- Stops three key locks from turning in the plastic wall of a robot's console.
- Datum: the middle lock's axis. The others lie 96 mm above and below it.
- Barrels: 16 mm thread with two flats 13.5 mm apart, facing up and down; 25 mm long under the head.
- The wall is 4 mm ABS with plain round holes. Each lock has an M16 nut, 19 mm across flats and 3 mm thick, on the inside.
- A forced key may put 3 N m on a barrel.
- Indoors, 60 a year.

A round hole in soft plastic can't hold a barrel against a forced key, so the flats need metal. On flats 8.6 mm wide, 3 N m comes to roughly 350 N at their edges. I choose 2 mm stainless 304, which takes that and needs no coating.

One strip serves all three locks. A separate washer could turn together with its barrel. A strip threaded over three barrels can't turn at all, so it needs no screws of its own, and the locks' nuts clamp it to the wall.

The cut-outs are 16.2 mm across and 13.7 mm over the flats, which leaves 0.1 mm a side. Their corners are rounded by only 0.5 mm, which leaves 0.08 mm there. A 2.2 mm rounding would touch the edges of a full 16 mm barrel's flats, and the strip could jam on the barrels. The strip is 222 mm long, with 15 mm beyond each outer axis, and 22 mm wide. That leaves 2.9 mm beside each barrel and gives the 19 mm nut full support. With wall and nut it uses about 9 mm of the barrel's 25. It is a flat laser blank with 4 mm corners, tumbled to take off the burr.

CAD program (FreeCAD, mm):

```python
"""Drawer lock plate, lying flat: the middle lock's axis is z, x runs up the console's wall, and z = 0 is the face on the wall."""

import FreeCAD as App
import Part
from FreeCAD import Vector

DRAWER_PITCH = 96
LOCK_D, LOCK_FLATS, LOCK_PLATE_T = 16, 13.5, 2  # cam lock 16, for a cut-out of 16.2 x 13.7


def upright_edges(shape):
    return [e for e in shape.Edges if e.BoundBox.ZLength > LOCK_PLATE_T / 2]


def double_d(d, flats):
    """The cut-out for a barrel with two flats, which look along x."""
    width = flats + 0.2
    hole = Part.makeCylinder(d / 2 + 0.1, LOCK_PLATE_T)
    hole = hole.common(Part.makeBox(width, 2 * d, LOCK_PLATE_T, Vector(-width / 2, -d, 0)))
    return hole.makeFillet(0.5, upright_edges(hole))  # small enough to clear the edges of the barrel's flats


def lock_plate(length, width, places):
    """Its cut-outs take the barrels' flats, so that no lock turns as a whole."""
    plate = Part.makeBox(length, width, LOCK_PLATE_T, Vector(-length / 2, -width / 2, 0))
    plate = plate.makeFillet(4, upright_edges(plate))
    hole = double_d(LOCK_D, LOCK_FLATS)
    return plate.cut([hole.translated(Vector(x, 0, 0)) for x in places])


def make_drawer_lock_plate():
    return lock_plate(2 * DRAWER_PITCH + 30, 22, (-DRAWER_PITCH, 0, DRAWER_PITCH))


result = make_drawer_lock_plate()
Part.show(result)
```
